- Purpose: grip for a driven wheel of a 320 g robot car on smooth classroom floors and a 1 in 10 ramp.
- The wheel's axis must run 18 mm above the floor.
- Hub: 15 mm wide, with a seat of 18.5 mm diameter at each edge and a ridge between them, 19.7 mm in diameter and 9.6 mm wide. Datum: the hub's middle plane.
- On the car's side a fixed screw head, 14.7 mm from the wheel's axis, ends 8.7 mm from the datum.
- Load: 1.6 N in use, and 33 N for a moment when a pupil presses on the car.
- It must stay on by itself, yet a teacher must be able to change it by hand.
- Quantity: 6,000 a year.

Natural rubber grips smooth floors and stretches far, which serves both the driving and the changing.

The axis height gives an outside diameter of 36 mm. The width is the hub's 15 mm, which leaves 1.2 mm to the fixed screw head. The bore is 18 mm and stretches by 0.5 mm on the seats. Its two beads, each 2.5 mm wide, lie either side of the ridge, so the tyre cannot walk off sideways.

Between the beads the tyre is hollow, 27 mm across and 10 mm wide. That saves rubber and lets the tread give a little. The hollow is an undercut, though: to leave the mandrel, a bead must stretch from 18 to 27 mm, by half. Rubber does that if the outer mould plates are taken away first.

Under the lugs the tread is 3.3 mm thick. Two staggered rows of 22 slanted lugs, 1.2 mm high, form the pattern. As the rows are staggered, one takes the load where the other has a gap, so the wheel rolls more evenly.

The model, in CadQuery:

```python
"""Tyre. A hollow tyre with two staggered rows of slanted lugs."""

import math
import cadquery as cq

TYRE_D = 36.0
TYRE_WIDTH = 15.0
LUGS, LUG_HEIGHT, LUG_WIDTH, LUG_SLANT = 22, 1.2, 2.5, 24.0
SHOULDER_R, TYRE_WALL, TYRE_BORE = 4.0, 2.5, 18.0
ROOM_D, ROOM_R = 27.0, 3.5  # the tyre's hollow: a bead stretches by half to leave the mandrel


def slope(angle):
    return math.tan(math.radians(angle))


def tyre_ring(radius, width, shoulder, inner):
    return (
        cq.Workplane("XZ")
        .moveTo(inner, -width / 2)
        .lineTo(radius - shoulder, -width / 2)
        .tangentArcPoint((radius, -width / 2 + shoulder), relative=False)
        .lineTo(radius, width / 2 - shoulder)
        .tangentArcPoint((radius - shoulder, width / 2), relative=False)
        .lineTo(inner, width / 2)
        .close()
        .revolve(360, (0, 0, 0), (0, 1, 0))
    )


def tyre_room():
    return tyre_ring(ROOM_D / 2, TYRE_WIDTH - 2 * TYRE_WALL, ROOM_R, 0)


def lug_row(lug, start_angle):
    return (
        cq.Workplane("XY")
        .polarArray(0, start_angle, 360, LUGS)
        .eachpoint(lambda loc: lug.val().moved(loc))
    )


reach = TYRE_WIDTH / 2 + 0.5
lean = reach * slope(LUG_SLANT)
lug = (
    cq.Workplane("YZ")
    .workplane(offset=TYRE_D / 2 - LUG_HEIGHT - TYRE_WALL + 0.1)
    .polyline([
        (-LUG_WIDTH / 2 + lean / 2, 0),
        (LUG_WIDTH / 2 + lean / 2, 0),
        (LUG_WIDTH / 2 - lean / 2, reach),
        (-LUG_WIDTH / 2 - lean / 2, reach),
    ])
    .close()
    .extrude(TYRE_D / 4)
    .intersect(tyre_ring(TYRE_D / 2, TYRE_WIDTH - 0.4, SHOULDER_R - 1, TYRE_BORE / 2))
)
tyre = (
    tyre_ring(TYRE_D / 2 - LUG_HEIGHT, TYRE_WIDTH, SHOULDER_R, TYRE_BORE / 2)
    .union(lug_row(lug, 0))
    .union(lug_row(lug.mirror("XY"), 180 / LUGS))
    .cut(tyre_room())
)

result = tyre
```
